- One sheet of the toothed inner core of a servo motor's stator; the stack is 240 mm long.
- Inside it turns a rotor of 100.4 mm diameter, with ten poles, at up to 1,654 rpm.
- Twelve finished coils must slide on radially from outside, centred at 15°, 45° and so on. Each has a window 13.2 mm wide, and its insulation begins 53.5 mm from the axis.
- A yoke ring then slides on along the axis. Behind each coil it has a dovetail socket: 7 mm wide at its mouth, 79 mm from the axis, and 9 mm wide at its floor, at 82 mm.
- Peak torque on the whole stack is 183.3 Nm.
- The winding is potted afterwards.
- 960,000 a year.

Coils that arrive from outside need teeth with open outer ends, so the teeth must be joined at the bore. Bridges 0.6 mm thick do that and keep each sheet in one piece. They carry some flux from tooth to tooth, so they are as thin as I dare to punch and handle.

The material is 0.5 mm M400-50A with bonding varnish; the field alternates at 138 Hz at most, where this grade's losses are acceptable. Nearly a million a year pay for a progressive die.

The bore is 102, which leaves 0.8 mm of air. Each tooth is 13 wide, 0.1 clear of its coil on each side. It ends in a dovetail 0.05 smaller than its socket all round, so a 240 mm stack still slides in; resin fills the rest. Short straight lands at neck and head spare the punches acute corners.

CAD program (CadQuery, mm):

```python
"""Stator lamination."""

import math

import cadquery as cq

LAMINA = 0.5
STATOR_BORE = 102
TEETH = 12
TOOTH_W = 13
SLOT_TOP = 53.5
SLOT_BOTTOM = 79
TIP_T = 1.7
BRIDGE_L = 5
BRIDGE_T = 0.6
DOVETAIL_NECK, DOVETAIL_HEAD, DOVETAIL_H, PUNCH_R = 7, 9, 3, 0.4
DOVETAIL_LAND = 0.6  # straight at head and neck, so the punches have no acute corners
DOVETAIL_PLAY = 0.05  # lets the yoke slide over the whole stack; resin fills it afterwards
TOOTH_ANGLES = [360 / TEETH * (k + 0.5) for k in range(TEETH)]


def turned(points, degrees):
    """Points of an outline, turned about the axis."""
    c, s = math.cos(math.radians(degrees)), math.sin(math.radians(degrees))
    return [(x * c - y * s, x * s + y * c) for x, y in points]


def both_sides(half):
    return [*((x, -y) for x, y in half[::-1]), *half]


def dovetail(play=0):
    """Half of a tooth's end, from its head to its neck."""
    top, head, neck = SLOT_BOTTOM + DOVETAIL_H, DOVETAIL_HEAD / 2 - play, DOVETAIL_NECK / 2 - play
    return [(top - play, head), (top - DOVETAIL_LAND, head), (SLOT_BOTTOM + DOVETAIL_LAND, neck), (SLOT_BOTTOM - play, neck)]


def tooth_outline():
    """One tooth of the star about +x, from bridge to bridge."""
    tip = turned([(STATOR_BORE / 2 + t, -BRIDGE_L / 2) for t in (TIP_T, BRIDGE_T)], 180 / TEETH)
    return both_sides([*dovetail(DOVETAIL_PLAY), (SLOT_BOTTOM - DOVETAIL_PLAY, TOOTH_W / 2), (SLOT_TOP, TOOTH_W / 2), *tip])


def punched(edge):
    """Whether a corner is rounded: all are, except those on the dovetails' flanks."""
    center = edge.Center()
    return not SLOT_BOTTOM + DOVETAIL_LAND < math.hypot(center.x, center.y) < SLOT_BOTTOM + DOVETAIL_H


star = [point for angle in TOOTH_ANGLES for point in turned(tooth_outline(), angle)]
lamination = (
    cq.Workplane("XY")
    .polyline(star)
    .close()
    .extrude(LAMINA)
    .edges("|Z")
    .filter(punched)
    .fillet(PUNCH_R)
    .faces(">Z")
    .workplane(origin=(0, 0, 0))
    .hole(STATOR_BORE)
)

result = lamination
```
